**Job:** soften the end of the outward stroke in an air cylinder, between a disc on the moving piston and a fixed ring in the front cap.

**Neighbours**, measured from the disc's front face:
- Rod: 12 mm, through the middle. The part must travel with it and not wander along it.
- Disc: 17 mm across, flat.
- Fixed ring: its face is at 1.3 mm when the stroke ends. Its bore is 13 mm, chamfered to 13.6 mm.
- Surrounding bore: 17.8 mm.
- Beyond the end of stroke, only 0.4 mm remains before metal meets metal.

**Air:** it arrives between the rod and the fixed ring's bore, through a 1 mm supply hole. It must reach the piston even while this part lies on the ring, or the piston cannot start back.

**Load:** 13 N held steadily by the spring, which alone drives the rod out, after a landing up to five times a second, at 0 to 60 °C. Air only pulls the rod in.

**Quantity:** 4,000 a year.

The channels for air make this more than a washer, so it is moulded in TPU of 93 Shore A. The core forms the channels, and the flat back is the parting face.

Thickness is 1.3 mm, the gap at the end of the stroke. The outside is 16.6 mm, which the disc backs fully and which leaves 0.6 mm all round for air. The hole is 11.6 mm, so the ring grips the 12 mm rod and stays with it.

Three channels, 2 mm wide and 0.6 mm deep, run from the hole to the rim on the landing side. Together they open 3.6 mm², against 0.8 mm² for the supply hole, so they do not slow the start.

About 62 mm² still touch the fixed ring. Under the spring's 13 N that is 0.21 MPa. Whether the give stays within 0.4 mm on landing must be tested.

The model, in OpenSCAD:

```openscad
// Front cushion. 93 Shore A, captive on the rod. Its channels let the air reach the piston while the cushion lies on the fixed ring.

$fn = 96;

ROD_D = 12;
FRONT_CUSHION_D = 16.6;
FRONT_CUSHION_T = 1.3;
// air channels of the front cushion
VENT_W = 2;
VENT_H = 0.6;
VENTS = 3;
CUSHION_GRIP = 0.4;
eps = 0.01;

module vent() {
    translate([ROD_D / 4, -VENT_W / 2, FRONT_CUSHION_T - VENT_H])
        cube([ROD_D / 2, VENT_W, VENT_H + eps]);
}

module cushion() {
    difference() {
        cylinder(h = FRONT_CUSHION_T, d = FRONT_CUSHION_D);
        translate([0, 0, -eps])
            cylinder(h = FRONT_CUSHION_T + 2 * eps, d = ROD_D - CUSHION_GRIP);
        for (i = [0 : VENTS - 1])
            rotate([0, 0, 90 + i * 360 / VENTS])
                vent();
    }
}

cushion();
```
